The turning turret of a desk robot arm has two side walls; this one carries the shoulder servo. Coordinates are x to the rear from the turning axis and z up from the lowest permitted edge, in mm.

- Servo case 22.6 x 12.2, long side level, centred at (-15.3, 24). It enters from outside and its ears bear on the outer face. A clamping frame backs them, 46 x 25 and 30 high at its M3 screws, which sit 9.5 above and below the centre.
- Floor tabs, 3 thick: x ±12 to ±23.5, z 3 to 6.
- Rear cross member, x 25.5 to 28.5: tabs at z 2 to 7 and 14.5 to 19.5, M3 screw at z = 11.
- Front cross member, x -28.5 to -25.5: tab at z 1.6 to 4.8, M3 screw at z = 8.
- Floor and cross members are of 3 mm cast acrylic; each sheet is measured, and cut only if it lies within 0.2 of that.
- A levelling rod swings on an M3 screw fixed at (21.4, 42) and loads it with about 2 N.
- Servo stall torque: 0.18 N m.

Quantity: 3,000 a year, for indoor use.

Everything this wall holds lies in one plane, so it is a single plate of 3 mm acrylic, cut by laser with all its slots and holes in one go.

The outline follows the loads. The front reaches to x = -42, which puts plate behind the whole length of the servo's clamping frame. The top slopes up toward the rear to about 47 mm, only to carry the levelling pivot; its hole has 3.2 mm of material to the nearest edge. Outer corners are rounded by 3 mm, and those along the foot by 1.5 mm.

The servo window is 23 x 12.5 mm. The two clamp screws and the rod's pivot screw go into 2.6 mm holes, where an M3 screw cuts its own thread, so no nuts are needed on the inside where the arm moves. The cross-member screws pass through 3.3 mm holes. Tab slots are 0.25 mm larger than the tabs each way, so the joints go together by hand and the screws then draw them tight.

The model, in build123d:

```python
"""Right wall, drawn lying flat: x is to the rear and y is up, from the same zero as x and z on the arm; the outer face is at z = 0, the inner at z = T."""

from build123d import *

T = 3
FIT = 0.25  # of a tab or nut in its slot; it takes the thickest sheet
CLEAR = 3.3
PILOT = 2.6  # an M3 machine screw cuts its own thread in this hole, and the tight thread locks it
CORNER = 3
SERVO_SHAFT = 5.3  # from the middle of the case
WINDOW = (23, 12.5)
LEAD_NOTCH = (2, 4.4)
COLLAR_SCREWS = 19
FLOOR_Z = 3
FLOOR_TABS = (12, 23.5)  # from and to, on each side of the axis
CROSS_X = 27
WALL_FRONT, WALL_REAR, WALL_H = -31.5, 31, 37
NOSE_X, NOSE_CHIN = -42, (-40, 9)
TALL_WALL = [(WALL_REAR, 36), (24.5, 47)]
REAR_SCREW_Z = 11
REAR_TABS = [(2, 7), (14.5, 19.5)]
FRONT_SCREW_Z = 8
FRONT_TAB = (1.6, 4.8)
SIDE_SERVO = Vector(-15.3, 24)  # the same window in both walls
SHOULDER = SIDE_SERVO - Vector(SERVO_SHAFT, 0)  # the right servo has its shaft forward
LEVEL_REAR = Vector(42, 18)


def holes(places, d):
    with Locations(*places):
        Circle(d / 2, mode=Mode.SUBTRACT)


def patch(x0, x1, y0, y1, mode=Mode.ADD):
    with Locations(((x0 + x1) / 2, (y0 + y1) / 2)):
        Rectangle(abs(x1 - x0), abs(y1 - y0), mode=mode)


def mortise(x0, x1, y0, y1):
    """The slot for a tab of these sizes."""
    with Locations(((x0 + x1) / 2, (y0 + y1) / 2)):
        Rectangle(abs(x1 - x0) + FIT, abs(y1 - y0) + FIT, mode=Mode.SUBTRACT)


def servo_window(at, hole, angle=0):
    with Locations(Location(at, angle)):
        Rectangle(*WINDOW, mode=Mode.SUBTRACT)
        holes([(0, -COLLAR_SCREWS / 2), (0, COLLAR_SCREWS / 2)], hole)


def lead_notch(at=(0, 0)):
    """Lets the lead pass where a servo's lid goes through the window; in this wall the lid stays outside, and no notch is cut."""
    with Locations(at):
        patch(0, WINDOW[0] / 2 + LEAD_NOTCH[0], -LEAD_NOTCH[1] / 2, LEAD_NOTCH[1] / 2, Mode.SUBTRACT)


def corners(sketch, *points):
    return [v for v in sketch.vertices() if any((Vector(v) - Vector(p)).length < 0.01 for p in points)]


FLOOR_END = CROSS_X - T / 2
top = TALL_WALL
collar_hole = PILOT
pivots = [SHOULDER + LEVEL_REAR]
notched = False

outline = [(WALL_FRONT, 0), (WALL_REAR, 0), *top, (NOSE_X, WALL_H), NOSE_CHIN, (WALL_FRONT, NOSE_CHIN[1])]
with BuildPart() as part:
    with BuildSketch() as sketch:
        Polygon(*outline, align=None)
        fillet(corners(sketch, *outline[2:-1]), CORNER)
        fillet(corners(sketch, *outline[:2], outline[-1]), CORNER / 2)
        servo_window(SIDE_SERVO, collar_hole)
        if notched:
            lead_notch(SIDE_SERVO)
        for way in (-1, 1):
            mortise(way * FLOOR_TABS[0], way * FLOOR_TABS[1], FLOOR_Z, FLOOR_Z + T)
        for tab in REAR_TABS:
            mortise(FLOOR_END, FLOOR_END + T, *tab)
        mortise(-FLOOR_END - T, -FLOOR_END, *FRONT_TAB)
        holes([(CROSS_X, REAR_SCREW_Z), (-CROSS_X, FRONT_SCREW_Z)], CLEAR)
        for pivot in pivots:
            holes([pivot], PILOT)
    extrude(amount=T)

result = part.part
```
